The shaft in question drives the spreading disc and stirrer of a farm drone at 1,300 rpm, with 4.5 N m rated and 9 N m at peak. It runs in two 6000 bearings, 10 mm bore and 8 mm wide; from the lower face of the lower one, the upper one starts 32 mm up, a pulley of 10.04 mm bore has a 3 mm cross hole 6.5 mm down, the disc's 10.1 mm bore has a slot for a 3 mm pin 30 mm down and its underside is 48 mm down, and the stirrer takes a 3 mm pin 50 mm up. Users remove the disc by hand for cleaning, fertiliser gets everywhere, and 30,000 are needed a year.

The pulley, the disc and the stirrer each take a 3 mm cross pin, so the shaft is weakest under torque at a pin hole. A 10 mm shaft with a 3 mm hole has a torsion modulus of about 196 - 50 = 146 mm³, which gives 31 MPa at 4.5 N m and 62 at peak. Stainless steel carries that easily. I choose 303 because it turns freely and stands fertiliser better than plain steel.

It is turned from bar, 124 mm long, with one diameter from the disc up to the stirrer. The bearing seats are ground 0.008 mm over 10, for a light press. The pin holes are reamed to 2.98 mm, so the pins stay in the shaft when the disc comes off.

The lower end steps down to an M8 thread for a wing nut, which needs no tool. The step is 20 mm above the bottom, inside the disc's bore, with a relief groove 6.2 mm across where the thread ends. Torque passes through the pin, so the nut only holds the disc up.

The model, in build123d:

```python
"""Spindle. z points up to the stirrer, and the lower face of the lower bearing is at z = 110."""

import math
from collections import namedtuple
from build123d import *

SPINDLE_D = 10
SPINDLE_Z = (46, 170)
SPINDLE_THREAD = 62
SPINDLE_PINS = (80, 103.5, 160)
X = Vector(1, 0, 0)
CUT = Mode.SUBTRACT


def tan(degrees):
    return math.tan(math.radians(degrees))


def facing(at, along):
    return Plane(Vector(at), z_dir=Vector(along)).location


def turned(*profile, arc=360):
    """An (r, z) outline revolved about z."""
    return Solid.revolve(Face(Wire.make_polygon([(r, 0, z) for r, z in profile])), arc, Axis.Z)


Drilling = namedtuple("Drilling", "at along d depth tap tap_depth ream", defaults=(0, 0, 0))


def reamed(at, along, d, depth):
    return Drilling(at, along, round(d - 0.2, 1) if d < 13 else round(d) - 0.5, depth + 1, ream=d)


def drilled(holes):
    """What drills, taps and reamers take away."""
    cuts = []
    for h in holes:
        r, mouth = h.d / 2, (h.tap or h.ream or h.d) / 2
        deep = h.tap_depth or h.depth - 1
        step = [(mouth, deep), (r, deep)] if mouth > r else []
        cuts.append(facing(h.at, h.along) * turned((0, -1), (mouth, -1), *step, (r, h.depth), (0, h.depth + r * tan(31))))
    return cuts


SPINDLE_HOLES = [reamed((SPINDLE_D / 2, 0, z), -X, 2.98, SPINDLE_D + 2) for z in SPINDLE_PINS]

(low, top), r, neck = SPINDLE_Z, SPINDLE_D / 2 + 0.004, SPINDLE_THREAD + 1
with BuildPart() as spindle:
    add(turned((0, low), (3.2, low), (4, low + 0.8), (4, neck), (3.1, neck), (3.1, neck + 3), (r - 0.4, neck + 3), (r, neck + 3.4), (r, top - 0.5), (r - 0.5, top), (0, top)))
    add(drilled(SPINDLE_HOLES), mode=CUT)

result = spindle.part
```
